The lower front cover of a mobile robot is a 3 mm ABS shell that needs a fixing near its left foot. Coordinates start at the floor under the robot's centre. An upright steel plate, 5 mm thick, faces forward with its front face 118 mm ahead of the centre; it ends 247 mm to the left and 92 mm up, and has a 9 mm hole at 236 mm to the left and 80 mm up. An M5 x 16 screw with a 2 mm washer comes through it from behind, since no screw may show outside. Level with the hole, 130 mm forward, the shell's skin is about 258 mm to the left. The shell's lower edge is 47 mm up. A kick of 100 N on the cover is shared by two such fixings. The cover comes off for service, and formed shells vary by a millimetre or two. Build 100 a year.

The leg joins a curved shell to a flat steel face some 20 mm inside it, and the screw has to pull it backward from behind. I print it in PA12 and bond it in the shell.

A strap 3 mm thick, 36 mm wide and 81 mm high follows the shell's inner face and spreads the load over the glue. A 6 mm rib, reaching 22 mm under the skin, stiffens it. A 15 mm boss stands on the steel face, with a 13 mm deep hole for a brass M5 insert, which outlasts threads cut in nylon when the cover comes off often. The screw enters it by 9 mm. The hole is 6.4 mm wide, to suit the usual M5 insert, 9.5 mm long; a 6 mm hole would be 0.4 mm too tight, and the hot insert would push molten nylon out onto the face that stands on the steel.

A web 12 mm high and 14 mm deep joins boss and strap. A kick of 50 N at the skin, 22 mm from the screw, bends it to 50 × 22 / 392 = 3 MPa. The plate's 9 mm hole lets the boss settle 2 mm either way. The piece is printed lying down, so that its layers run along the strap.

The part in FreeCAD (millimetres):

```python
"""Left front leg. A strap with a web and a boss, which is drawn back against the upright steel plate. x runs to the left, y backward."""

import math
import FreeCAD as App
import Part
from FreeCAD import Vector

SKIRT = ((44, 275, 273, 332, 3.1, 3.8), (145, 267, 262, 312, 3.0, 3.6), (245, 257, 248, 282, 2.9, 3.25),
         (345, 242, 229, 248, 2.75, 2.9), (445, 220, 207, 213, 2.6, 2.6), (545, 195, 186, 186, 2.45, 2.45),
         (645, 180, 167, 167, 2.35, 2.35), (746, 174, 159, 159, 2.3, 2.3))
DRAFT = math.tan(math.radians(2))  # each half leans in from the side seam
WALL = 3
BOND = 0.15  # glue line under and beside formed shells
LINING = (WALL + BOND, 2 * WALL + BOND)  # depths under the skin of what is bonded inside
BUMPER_TOP = 44
SKIRT_FOOT = BUMPER_TOP + 3  # the shell ends 3 mm above the bumper, and this seam takes up its scatter
STRAP_FOOT = SKIRT_FOOT + 2
RIB_W, RIB = 6, (WALL + 1, 22)  # the strap's rib: width, and depths under the skin
LEG_X, LEG_Z, LEG_BOSS, LEG_Y, LEG_W, LEG_TOP = 236, 80, 15, -130, 36, 130  # the lower front's legs and their screws
RISER_Y = -118
Y = Vector(0, 1, 0)
FAR = 2000


def block(x, y, z):
    return Part.makeBox(x[1] - x[0], y[1] - y[0], z[1] - z[0], Vector(x[0], y[0], z[0]))


def row_at(rows, z):
    """The sizes at any height, on smooth curves through the rows."""
    def rate(i):
        a, b = rows[max(i - 1, 0)], rows[min(i + 1, len(rows) - 1)]
        return [(v - u) / (b[0] - a[0]) for u, v in zip(a, b)]

    k = min(max(sum(r[0] <= z for r in rows) - 1, 0), len(rows) - 2)
    h = rows[k + 1][0] - rows[k][0]
    t = (z - rows[k][0]) / h
    if not 0 <= t <= 1:
        end = k + (t > 1)
        return [v + r * (z - rows[end][0]) for v, r in zip(rows[end], rate(end))]
    return [(1 + 2 * t) * (1 - t) ** 2 * a + t * (1 - t) ** 2 * h * p + t * t * (3 - 2 * t) * b + t * t * (t - 1) * h * q
            for a, b, p, q in zip(rows[k], rows[k + 1], rate(k), rate(k + 1))]


def skin_point(rows, side, z, turn):
    """A point of the front (side -1) or back (1); turn runs from -90 at the right seam to 90 at the left."""
    _, half, *sizes = row_at(rows, z)
    deep, full = sizes[side > 0], sizes[2 + (side > 0)]
    s, c = math.sin(math.radians(turn)), math.cos(math.radians(turn))
    r = (abs(s) ** full + abs(c) ** full) ** (-1 / full)
    return Vector((half - DRAFT * deep * r * c) * r * s, side * deep * r * c, z)


def skin_normal(rows, side, z, turn):
    across = skin_point(rows, side, z, turn + 0.01) - skin_point(rows, side, z, turn - 0.01)
    up = skin_point(rows, side, z + 0.1, turn) - skin_point(rows, side, z - 0.1, turn)
    normal = up.cross(across) * side
    normal.normalize()
    return normal


def skin_curve(rows, side, z, depth):
    """The level curve at z that lies a depth under the skin, from seam to seam."""
    points = []
    for turn in range(-90, 91, 6):
        source = z
        for _ in range(3):
            source = z + depth * skin_normal(rows, side, source, turn).z
        p = skin_point(rows, side, source, turn) - skin_normal(rows, side, source, turn) * depth
        points.append(Vector(p.x, p.y if abs(turn) < 90 else 0, z))
    curve = Part.BSplineCurve()
    curve.interpolate(Points=points, Parameters=[float(i) for i in range(len(points))])
    return curve.toShape()


def skin_levels(rows):
    heights = [r[0] for r in rows]
    inner = [a + (b - a) * k / 2 for a, b in zip(heights, heights[1:]) for k in (0, 1)]
    return [heights[0] - 20, *inner, heights[-1], heights[-1] + 10]


def skin(rows, depth):
    """The solid whose face lies a depth under the skin; a negative depth stands proud."""
    wires = [Part.Wire([skin_curve(rows, side, z, depth) for side in (-1, 1)]) for z in skin_levels(rows)]
    return Part.makeLoft(wires, True, False, False, 8)  # solid, smooth, open, up to degree 8


def shell(rows, outer, inner, zone):
    """The layer between two depths, as far as it lies in the zone."""
    return skin(rows, outer).common(zone).cut(skin(rows, inner))


def within(rows, solid):
    """Ribs and bosses, cut off inside the lining that carries them."""
    return solid.common(skin(rows, sum(LINING) / 2))


def ribbed_strap(y, width, low, high):
    """An upright strap inside the left of the lower body."""
    strap = shell(SKIRT, *LINING, block(x=(0, FAR), y=(y - width / 2, y + width / 2), z=(low, high)))
    rib = shell(SKIRT, *RIB, block(x=(0, FAR), y=(y - RIB_W / 2, y + RIB_W / 2), z=(low + 2, high - 2)))
    return strap.fuse(rib).removeSplitter()


seat = Vector(LEG_X, RISER_Y, LEG_Z)
leg = ribbed_strap(LEG_Y, LEG_W, STRAP_FOOT, LEG_TOP)
web = within(SKIRT, block(x=(LEG_X, 300), y=(RISER_Y - 15, RISER_Y - 1), z=(LEG_Z - 6, LEG_Z + 6)))
leg = leg.fuse(web).removeSplitter()
leg = leg.fuse(Part.makeCylinder(LEG_BOSS / 2, 16, seat, -Y)).removeSplitter()
leg = leg.cut(Part.makeCylinder(6.4 / 2, 13, seat, -Y))  # for an M5 insert, 9.5 long

result = leg.removeSplitter()
Part.show(result)
```
